A therapist turns a hand wheel to fit an exoskeleton's upper arm to the patient. Your part is the screw between wheel and nut. It must hold wherever it is left.

Take the upper bearing seat of the housing as 0 and measure toward the shoulder. The lower seat is at -28. A needle thrust bearing, 10 mm bore and 4 mm thick, lies outside each seat. The wheel, 10 mm thick with a 10 mm bore, takes up -42.15 to -32.15, with a 3 mm cross pin through its middle. The bore through the housing is 10 mm.

The nut is M12 x 1.75 and 16 mm long. Its near face travels from 13.5 to 93.5. At the short end, the blind hole above the nut stops at 115.5.

A hanging arm pulls with 210 N; a raised one pushes with less. 100 a year.

Holding without a lock comes from the thread: M12 x 1.75 climbs at about 3°, well below the friction angle even when greased. I turn the screw from C45 in one piece.

From the wheel up to +4 it is a 9.95 mm journal that runs in the housing's 10 mm bore. There a 20 mm collar, 3 mm thick, bears on the upper thrust bearing and takes the push of a raised arm. The pull of a hanging arm goes through the wheel instead, so a 3 mm cross hole at -37.15 takes its pin. That is the weakest section: 210 N over 48 mm² is 4.4 N/mm².

The thread runs from 11 to 114.5. At the short setting the nut starts at 13.5, and at the long one it ends at 109.5, so it is fully engaged at both. The tip stays 1 mm short of the blind hole's end.

The model, in FreeCAD:

```python
"""Lead screw. z runs toward the shoulder; the upper bearing seat, the brief's 0, lies at z = 90.5."""

import FreeCAD as App
import Part
from FreeCAD import Vector

LEAD_M = 12
LEAD_JOURNAL = 10
LEAD_COLLAR = 20
LEAD_COLLAR_T = 3
LEAD_END = 205
THRUST_T = 4
THRUST_SINK = 3.5
END_FLOAT = 0.15
WHEEL_PIN = (3, 24)
CASE_FRONT = 59
CASE_BACK = 88
BACK_T = 6
WHEEL_T = 10
LEAD_IN = 0.5


def turned(*profile):
    """Revolves a profile of (diameter, z) about z."""
    points = [Vector(d / 2, 0, z) for d, z in profile]
    face = Part.Face(Part.makePolygon(points + points[:1]))
    return face.revolve(Vector(0, 0, 0), Vector(0, 0, 1), 360)


THRUST_FLOORS = (CASE_FRONT + THRUST_SINK, CASE_BACK + BACK_T - THRUST_SINK)
WHEEL_Y, LEAD_SHOULDER = THRUST_FLOORS[0] - THRUST_T - END_FLOAT - WHEEL_T, THRUST_FLOORS[1] + THRUST_T
LEAD_START = WHEEL_Y + 0.5


def make_lead_screw():  # its thread and both thrust bearings run in lithium grease
    journal, collar_end = LEAD_JOURNAL - 0.05, LEAD_SHOULDER + LEAD_COLLAR_T
    screw = turned((0, LEAD_START), (journal - 1, LEAD_START), (journal, LEAD_START + LEAD_IN), (journal, LEAD_SHOULDER), (LEAD_COLLAR, LEAD_SHOULDER), (LEAD_COLLAR, collar_end),
                   (LEAD_M, collar_end), (LEAD_M, LEAD_END - 1.2), (LEAD_M - 2.4, LEAD_END), (0, LEAD_END))
    pin = Part.makeCylinder(WHEEL_PIN[0] / 2, LEAD_JOURNAL, Vector(-LEAD_JOURNAL / 2, 0, WHEEL_Y + WHEEL_T / 2), Vector(1, 0, 0))
    return screw.cut(pin)  # a cross pin keeps the hand wheel on, which bears the arm's weight


result = make_lead_screw()
Part.show(result)
```
